We need a cover for the encoder at the back of a motor, 50,000 a year. It keeps out washdown water (IP65) and carries the encoder's socket. The air inside can near 100 °C.

Measure from the joint face, rearward. The motor offers a 67.8 mm spigot, 4 long, whose groove has a 65 mm floor and holds an O-ring of 2 mm cord. Seen from the shaft with the socket up, four M3 threads lie at (21.5, 35.5) from the centre lines, repeated every quarter turn. Four tie screw heads, 7 mm across, stand 1 mm proud of the joint at (-21.5, 35.5), likewise repeated.

The circuit board is 46 mm across; its wiring reaches 21.5 back. The socket is PBT with 30% glass, 13.6 along the shaft by 18.6, and sits 35.7 above the axis, 13.9 back and 10.5 to the left seen from the shaft. Its skirt, 11.2 x 16.2, has a bead for melting, 11.6 x 16.6 and 1.2 long, and is to be joined tight for good. Stay within 30 mm of length and the motor's 79.5 mm square, whose corners are cut away beyond 26 mm from both centre lines for the mounting bolts.

The socket has to become one sealed piece with the cover, which points to a plastic that welds to it. I use PBT with 30% glass, moulded, and weld the socket in by ultrasound.

The drum is 73 mm across and 26 mm long. With an end wall of 2.2 mm its inside is 23.8 mm deep, which clears the wiring by about 2 mm. A round drum offers no flat for the socket, so one corner is squared. A slide forms the seat and an 11.4 x 16.4 mm opening there. The corner is cored from both ends and beside the socket, down to walls of about 1.9 mm, as a solid block would sink and warp. Two thick spots stay: a 3.8 mm web between the slots beside the socket, and nearly 5 mm where the end pockets stop. They can still sink, so the first mouldings must be checked for a flat seat.

The 68 mm bore squeezes the 2 mm cord by 25%. That leaves enough when the moulded bore comes out large. A 4.5 mm flange takes the four screws, and is notched round the proud screw heads.

The model, in CadQuery:

```python
"""Encoder cover. z = 0 is the joint face, and rearward is -z; y points to the socket, and x to the right seen from the shaft.

Z_... and the first number of SIGNAL_AT count from the motor's front flange, 97.5 ahead of the joint.
"""

import math
import cadquery as cq

BODY, RELIEF, RELIEF_R, BODY_EDGE = 79.5, 26, 7, 0.8  # square with its corners relieved for the mounting bolts
FRONT_LEN, FRAME_LEN, REAR_LEN, COVER_LEN = 20, 68.5, 9, 26
SCREW_NEAR, SCREW_FAR = 21.5, 35.5  # tie and cover screws, from the two centre lines
TIE_NOTCH_R = 4.5
SMALL_HOLE = 3.4
Z_FRAME = -FRONT_LEN
Z_REAR = Z_FRAME - FRAME_LEN
Z_COVER = Z_REAR - REAR_LEN
SIDE_DRAFT = 0.7
MOULD_DRAFT = 1
LEAD = 0.5  # lead-in chamfers
COVER_BORE = 68
SPIGOT_LEN = 4
COVER_D, COVER_FLANGE_T, COVER_WALL, COVER_EDGE_R = 73, 4.5, 2.2, 1
CORNER_OUT, CORNER_FROM = 24.8, 2.3  # the squared corner that carries the socket
CORNER_WALL, CORNER_POCKET, CORNER_SLOT = 1.9, 8, 2.6
SHROUD_R = 1.2
SIGNAL_AT, SIGNAL_SEAT = (-111.4, -10.5), 35.7
SIGNAL_SHROUD = (13.6, 18.6)
SIGNAL_WALL = 1.2
SIGNAL_PLAY = 0.1


def polar(radius, degrees):
    return radius * math.cos(math.radians(degrees)), radius * math.sin(math.radians(degrees))


def turned(point, degrees):
    """A point of the plane, turned about the origin."""
    c, s = polar(1, degrees)
    return point[0] * c - point[1] * s, point[0] * s + point[1] * c


def lean(depth, degrees):
    """What a draft takes off a side over a depth."""
    return abs(depth) * math.tan(math.radians(degrees))


def grown(size, by):
    return size[0] + 2 * by, size[1] + 2 * by


COVER_POINTS = [turned((SCREW_NEAR, SCREW_FAR), 90 * k) for k in range(4)]


def oblong(size, radius):
    return cq.Sketch().rect(*size).vertices().fillet(radius).reset()


def drafted(sketch, z0, z1, degrees, plane="XY"):
    """A sketch drawn from z0 to z1, narrowing by its draft."""
    return cq.Workplane(plane).workplane(offset=z0).placeSketch(sketch).extrude(z1 - z0, taper=degrees)


def body_outline(size):
    """The square with relieved corners."""
    wall = RELIEF + min(size - BODY, 0) / 2
    return (
        cq.Sketch()
        .rect(size, size)
        .rarray(2 * wall + size, 2 * wall + size, 2, 2)
        .face(oblong((size, size), RELIEF_R), mode="s")
        .reset()
        .vertices("<X or >X or <Y or >Y")
        .fillet(BODY_EDGE)
        .reset()
    )


def drum_outline(z):
    """The round cover with its squared corner, as the draft leaves it at a height."""
    by = lean(z + CORNER_FROM, SIDE_DRAFT)
    r, out, edge = COVER_D / 2 - by, CORNER_OUT - by, 1.5 * COVER_EDGE_R - by
    meet = (-out, math.sqrt(r**2 - out**2))
    dx, dy = polar(edge, 135)
    return (
        cq.Workplane("XY", origin=(0, 0, z))
        .moveTo(*meet)
        .lineTo(-out, r - edge)
        .threePointArc((-out + edge + dx, r - edge + dy), (-out + edge, r))
        .lineTo(0, r)
        .threePointArc(polar(r, 45), (r, 0))
        .threePointArc(polar(r, -45), (0, -r))
        .threePointArc(polar(r, 200), meet)
        .close()
        .val()
    )


def cover_room():
    """The inside of the encoder cover."""
    floor, r = COVER_WALL - COVER_LEN, COVER_BORE / 2
    return (
        cq.Workplane("XZ")
        .polyline([
            (0, 0),
            (r + LEAD, 0),
            (r, -LEAD),
            (r, -SPIGOT_LEN + 2 * LEAD),
            (r - lean(floor + SPIGOT_LEN, MOULD_DRAFT), floor),
            (0, floor),
        ])
        .close()
        .revolve(360, (0, 0, 0), (0, 1, 0))
        .faces("<Z")
        .edges()
        .fillet(COVER_EDGE_R)
    )


def socket_pocket():
    """Seat and opening for the encoder socket, in the cover's squared corner."""
    seat = cq.Plane(origin=(SIGNAL_AT[1], SIGNAL_SEAT, SIGNAL_AT[0] - Z_COVER), xDir=(0, 0, 1), normal=(0, 1, 0))
    rise = COVER_D / 2 - SIGNAL_SEAT + LEAD
    recess = oblong(grown(SIGNAL_SHROUD, SIGNAL_PLAY + lean(rise, MOULD_DRAFT)), SHROUD_R + SIGNAL_PLAY)
    opening = oblong(grown(SIGNAL_SHROUD, SIGNAL_PLAY - SIGNAL_WALL), SHROUD_R)
    return drafted(recess, rise, 0, MOULD_DRAFT, seat).union(
        drafted(opening, 0, -SIGNAL_SEAT / 3, MOULD_DRAFT, seat)
    )


def corner_core(width):
    """A section by which the cover's squared corner is cored out."""
    height = CORNER_OUT / 3
    return (
        cq.Sketch()
        .push([(CORNER_WALL - CORNER_OUT + width / 2, COVER_D / 2 - CORNER_WALL - height / 2)])
        .rect(width, height)
        .reset()
        .circle(COVER_BORE / 2 + CORNER_WALL, mode="s")
        .vertices()
        .fillet(LEAD)
        .reset()
    )


middle, clear = SIGNAL_AT[0] - Z_COVER, SIGNAL_SHROUD[0] / 2 - SIGNAL_WALL + CORNER_WALL

drum = cq.Solid.makeLoft([drum_outline(-CORNER_FROM), drum_outline(-COVER_LEN)], True)
cover = cq.Workplane(obj=drum).faces("<Z").edges().fillet(COVER_EDGE_R)

# room for the heads of the tie screws, open to the outside
reach = 2 * TIE_NOTCH_R
notch_at = (-SCREW_NEAR + TIE_NOTCH_R - reach, SCREW_FAR - TIE_NOTCH_R + reach)
flange = (
    body_outline(BODY - 2 * lean(REAR_LEN, SIDE_DRAFT))
    .push([turned(notch_at, 90 * k) for k in range(4)])
    .face(oblong((2 * reach, 2 * reach), TIE_NOTCH_R), mode="s")
    .reset()
)
cover = cover.union(drafted(flange, 0, -COVER_FLANGE_T, SIDE_DRAFT))
cover = cover.cut(cover_room()).cut(socket_pocket())

# the corner is cored from both ends, and beside the socket
for width, short in ((CORNER_POCKET, clear), (CORNER_SLOT, CORNER_WALL)):
    core = drafted(corner_core(width), 0, middle + short, MOULD_DRAFT)
    cover = cover.cut(core).cut(core.mirror("XY", (0, 0, middle)))

cover = cover.cut(cq.Workplane("XY").pushPoints(COVER_POINTS).circle(SMALL_HOLE / 2).extrude(-COVER_FLANGE_T))

result = cover
```
